Clean gas leaves a vacuum pump's oil box through this front closure, which also holds the mist cartridge in its socket.

- Datum: the joint face, at the centre of four M6 threads, X ±35, Y ±33 mm, 12 mm deep.
- Cartridge axis: X 6, Y 0. The box's mouth round it is 60 mm wide; an O-ring 62x2 seals it.
- The cartridge ends 14 mm behind the joint, but for a 16 mm wide neck that reaches to 2 mm. A coil spring (2 mm wire, 21 mm outside, 28.5 mm free, 5 N/mm) presses it with 40 to 45 N. It must go slack before the screws leave their threads, and come away with this part.
- A rubber flap 49x27x1.5 shuts the outlet from outside, under a strip 49x11x1. Three 2 mm studs, 17 mm apart and 5.5 mm below the flap's top, hold both.
- 20 m³/h of warm gas with traces of oil; 0.5 bar at worst.
- 1,500 a year. Tooling for over 20 different parts may cost €60,000.

The spring sets the depths. To press with 8.5 x 5 = 43 N it must be 20 mm long, so its seat lies 6 mm in front of the joint. A 17.3 mm spigot grips its 17 mm inside, and it comes off with the cover. The M6 x 16 screws have 10.5 mm in their threads, more than the spring's 8.5 mm of travel, so it is slack before they let go.

The cover is 86 x 80 x 11.5 mm, sand cast in A356 and milled. A pressure die would take too much of the tooling money.

Gas crosses a 4 mm deep room to a slot of 28 x 9 mm: 5.6 l/s through 244 mm² is 23 m/s. The flap lies in a recess 3 mm deep, which shelters its edges. The wall left there is 4.5 mm, but 2.5 mm where the spring's seat runs under it. Even if it were that thin throughout, 0.5 bar would load it with only about 1.24 x 0.05 x 28² / 2.5² = 7.8 MPa. The stud holes lie outside the room and end blind, so they cannot leak.

CAD program (CadQuery, mm):

```python
"""Exhaust cover."""

from math import radians, sin
import cadquery as cq


def corners(dx, dy, centre=(0, 0)):
    return [(centre[0] + i * dx / 2, centre[1] + j * dy / 2) for i, j in ((-1, -1), (1, -1), (1, 1), (-1, 1))]


DRAFT, STOCK = 1, 2  # of the sand castings
M6_CLEAR = 6.6
M6_SINK_D = 11
GROOVE_W = 2.7
GROOVE_DEPTH = 1.5
BOX_R = 7
FILTER_ASIDE = (6, 0)
LID_BOLTS = corners(70, 66)
LID_SIZE, LID_T, LID_ROOM_D, LID_ROOM, LID_RING_D = (86, 80), 11.5, 58, 4, 62
SPIGOT_D, SPIGOT_H, SPRING_SEAT_W = 17.3, 6, 5  # the spigot grips the spring's end coil
WINDOW, WINDOW_Y, WINDOW_R, WINDOW_DEPTH = (50, 28), 22, 3, 3
EXHAUST, EXHAUST_Y = (28, 9), 16
FLAP = (49, 27)
STRIP_H = 11
STRIP_Y = WINDOW_Y + (FLAP[1] - STRIP_H) / 2


def facing_down(z):
    return cq.Workplane(cq.Plane(origin=(0, 0, z), xDir=(1, 0, 0), normal=(0, 0, -1)))


def ring_groove(at, d, depth, width=GROOVE_W):
    return cq.Workplane("XY").center(*at).circle(d / 2 + width).circle(d / 2).extrude(depth)


def exhaust_cover_casting():
    outline = cq.Sketch().rect(*LID_SIZE).vertices().fillet(BOX_R)
    lower = (
        facing_down(-LID_ROOM)
        .placeSketch(outline)
        .extrude(LID_T - LID_ROOM, taper=DRAFT)
        .faces("<Z")
        .edges()
        .fillet(1)
    )
    upper = cq.Workplane("XY", origin=(0, 0, -LID_ROOM)).placeSketch(outline).extrude(LID_ROOM, taper=DRAFT)

    # The room tapers from the top of the machining stock, around the spigot
    height = LID_ROOM + STOCK
    floor_r = LID_ROOM_D / 2 - height * sin(radians(10))
    cone = cq.Solid.makeCone(floor_r, LID_ROOM_D / 2, height, cq.Vector(*FILTER_ASIDE, -LID_ROOM))
    room = cq.Workplane(obj=cone).faces("<Z").edges().fillet(2)
    spigot = cq.Workplane("XY", origin=(*FILTER_ASIDE, -LID_ROOM)).circle(SPIGOT_D / 2).extrude(height)
    return lower.union(upper).cut(room.cut(spigot))


part = exhaust_cover_casting()
for size, y, depth in ((WINDOW, WINDOW_Y, WINDOW_DEPTH), (EXHAUST, EXHAUST_Y, LID_T)):
    opening = (
        cq.Workplane("XY", origin=(0, y, -LID_T))
        .rect(*size)
        .extrude(depth)
        .edges("|Z")
        .fillet(WINDOW_R)
    )
    part = part.cut(opening)
part = part.cut(ring_groove(FILTER_ASIDE, LID_RING_D, -GROOVE_DEPTH))
part = part.cut(ring_groove(FILTER_ASIDE, SPIGOT_D, -SPIGOT_H, SPRING_SEAT_W))

part = part.copyWorkplane(facing_down(-LID_T)).pushPoints(LID_BOLTS).cboreHole(M6_CLEAR, M6_SINK_D, 6)

stud_holes = (
    cq.Workplane("XY", origin=(0, 0, WINDOW_DEPTH - LID_T))
    .pushPoints([(x, STRIP_Y) for x in (-17, 0, 17)])
    .circle(2 / 2)
    .extrude(4.5)
)

result = part.cut(stud_holes)
```
